The rod links an air piston to the tail of a lifting beam and is only ever pulled, with up to 18.1 kN.

Measure from the piston's upper face. Below it, the piston has a socket of 32 mm, 21 deep, and an M16 x 45 screw comes up through its 40 mm thickness, with a 3 mm washer. Air above the piston must not leak down through the socket. At the other end a rod end with a male M24 x 2 thread has its eye centred at 890 mm, and its thread reaches down to 796. The eye is already pinned in the beam when the rod is joined to it, so the rod must be turned from outside.

The rod slides 292 mm through a 40 mm bronze bush and a rubber seal. With the rod drawn fully in, the bush's top is 408 mm above the piston. Build rate: 60 a year.

Pull alone means no buckling, so the bush and the threads set the diameter. At 40 mm there are 8 mm of steel round the M24 thread, and the stress there is 18,100/799 = 23 MPa.

I start from hardened shafting, because the seal needs a hard, smooth surface. Both ends are turned and tapped, then the rod is ground to 39.92 mm and chromed up to size. It is 830 mm long above the piston, which leaves 34 mm of the rod end's thread engaged in a 40 mm thread.

Below, a spigot 31.94 mm across and 20 long centres the piston. An O-ring groove in it stops the leak, and the M16 thread runs 32 mm deep. An 8 mm cross hole at 760 mm takes a tommy bar for turning the rod. In work it stays at least 347 mm above the bush. At assembly, though, the rod is pushed up through seal and bush from below, and the hole goes through both. Sharp edges there can cut the seal, so both mouths are rounded to a 1 mm radius and polished, after the rod is ground and before it is chromed.

The model, in CadQuery:

```python
"""Piston rod."""

import cadquery as cq

SOCKET_D = 32
SOCKET_H = 20
ROD_RING_GROOVE = 27.9
ROD_RING_W = 3
ROD_L, ROD_GROUND, TOMMY_D, TOMMY_Z = 830, 39.92, 8, -70  # the chrome brings the rod to f7
TOMMY_ROUND = 1  # polished before chroming: the hole passes through the seal at assembly
PITCH = {4: 0.7, 5: 0.8, 6: 1, 8: 1.25, 10: 1.5, 12: 1.75, 16: 2}


def core_depth(d, depth, pitch=None):
    """A blind thread is drilled three pitches deeper than it is tapped."""
    return depth + 3 * (pitch or PITCH[d])


def core_d(d, pitch=None):
    return round(d - (pitch or PITCH[d]) + 0.001, 1)


def tapped(d, depth, pitch=None):
    """The room of a blind thread below z = 0, with the drill's point."""
    core, drilled = core_d(d, pitch), core_depth(d, depth, pitch)
    return (
        cq.Workplane("XZ")
        .polyline([(0, 0), (d / 2, 0), (d / 2, -depth), (core / 2, -depth),
                   (core / 2, -drilled), (0, -drilled - 0.3 * core)])
        .close()
        .revolve(360, (0, 0, 0), (0, 1, 0))
    )


ROD_RING_Z = -SOCKET_H / 2

spigot, ring = SOCKET_D - 0.06, (ROD_RING_Z - ROD_RING_W / 2, ROD_RING_Z + ROD_RING_W / 2)

rod = (
    cq.Workplane("XZ")
    .polyline([
        (0, -SOCKET_H),
        (spigot / 2 - 1, -SOCKET_H), (spigot / 2, -SOCKET_H + 1),
        (spigot / 2, ring[0]), (ROD_RING_GROOVE / 2, ring[0]),
        (ROD_RING_GROOVE / 2, ring[1]), (spigot / 2, ring[1]),
        (spigot / 2, 0), (ROD_GROUND / 2, 0),
        (ROD_GROUND / 2, ROD_L - 1.5), (ROD_GROUND / 2 - 1.5, ROD_L),
        (0, ROD_L),
    ])
    .close()
    .revolve(360, (0, 0, 0), (0, 1, 0))
)
rod = rod.cut(tapped(24, 40, 2).translate((0, 0, ROD_L)))
rod = rod.cut(tapped(16, 32).rotate((0, 0, 0), (1, 0, 0), 180).translate((0, 0, -SOCKET_H)))

# along y, clear of the seam in the rod's round face
# takes a tommy bar to screw the rod onto its rod end
tommy = (
    cq.Workplane("XZ", origin=(0, 0, ROD_L + TOMMY_Z))
    .circle(TOMMY_D / 2)
    .extrude(ROD_GROUND, both=True)
)
rod = rod.cut(tommy)
rod = rod.edges("%BSPLINE").fillet(TOMMY_ROUND)  # the hole's two mouths

result = rod
```
